In a drone's outrunner motor this shaft joins the spinning bell to two 6 x 15 x 5 mm bearings. Taking the lower bearing's underside as zero, that bearing reaches up to 5 mm and the upper one lies from 13.9 to 18.9 mm. A spring washer, 0.6 mm high when fitted, sits on the upper bearing. Below zero come a 0.5 mm shim and a 0.7 mm circlip for a 6 mm shaft, and the motor's mounting face is at -2.6 mm. The bell's hub has an 8 mm bore from 25 to 30 mm. A propeller bar 3 mm thick with a 10 mm bore lies on it and must be centred. The propeller is screwed to the bell and pulls up with 41 N at up to 6,300 rpm. Both bearings must slide on by hand. Yearly need: 1,800.

Torque goes from bell to propeller through their screws, so the shaft carries only thrust and side loads. What matters is round, hard seats. I turn it from stainless 420 with stock left on them, then harden and grind.

The journal is 5.988 mm, so the bearings slide on. The bell's seat is 8.03 mm, a press fit in the 8 mm bore. A head of 9.96 mm lies on top of the bell. It takes the propeller's pull directly, so the press fit does not have to, and its 2 mm of height centres the propeller bar.

The step from 8 to 6 mm is at 19.5 mm, where it holds the spring washer at its fitted height and so preloads both bearings. The circlip's groove is 5.7 mm across and 0.8 mm wide. Even there, 41 N over 25.5 mm² is only 1.6 MPa. The shaft ends at -2.2 mm, 0.4 mm short of the mounting face.

The model, in CadQuery:

```python
"""Motor shaft. z = 0 is the motor's mounting face, 2.6 mm below the lower bearing's underside."""

import cadquery as cq

LEAD_IN = 0.3
BEARING = (6, 15, 5)
BEARING_Z = (2.6, 16.5)
JOURNAL_D = BEARING[0] - 0.012
WAVE_FITTED = 0.6
BELL_TOP = 32.6
SHAFT_SEAT_D, SHAFT_HEAD, SHAFT_END, SHAFT_SHIM = 8, (10, 2), 0.4, (8, 0.5)
CIRCLIP_T, CIRCLIP_GROOVE = 0.7, (5.7, 0.8)  # DIN 471 for a 6 mm shaft
CIRCLIP_Z = BEARING_Z[0] - SHAFT_SHIM[1] - CIRCLIP_T


def spun(profile):
    """Revolves corners (radius, height)."""
    return cq.Workplane("XZ").polyline(profile).close().revolve(360, (0, 0), (0, 1))


TOWER_H = BEARING_Z[1] + BEARING[2]
SHOULDER_Z = TOWER_H + WAVE_FITTED
SHAFT = [(JOURNAL_D / 2 - LEAD_IN, SHAFT_END), (JOURNAL_D / 2, SHAFT_END + LEAD_IN), (JOURNAL_D / 2, SHOULDER_Z),
         (SHAFT_SEAT_D / 2 + 0.015 - LEAD_IN, SHOULDER_Z), (SHAFT_SEAT_D / 2 + 0.015, SHOULDER_Z + 1), (SHAFT_SEAT_D / 2 + 0.015, BELL_TOP),
         (SHAFT_HEAD[0] / 2 - 0.02, BELL_TOP), (SHAFT_HEAD[0] / 2 - 0.02, BELL_TOP + SHAFT_HEAD[1] - LEAD_IN), (SHAFT_HEAD[0] / 2 - 0.02 - LEAD_IN, BELL_TOP + SHAFT_HEAD[1])]

root, top = CIRCLIP_GROOVE[0] / 2, CIRCLIP_Z + CIRCLIP_GROOVE[1]
shaft = spun([(0, SHAFT_END), *SHAFT, (0, SHAFT[-1][1])])
shaft = shaft.cut(spun([(root, CIRCLIP_Z), (JOURNAL_D, CIRCLIP_Z), (JOURNAL_D, top), (root, top)]))

result = shaft
```
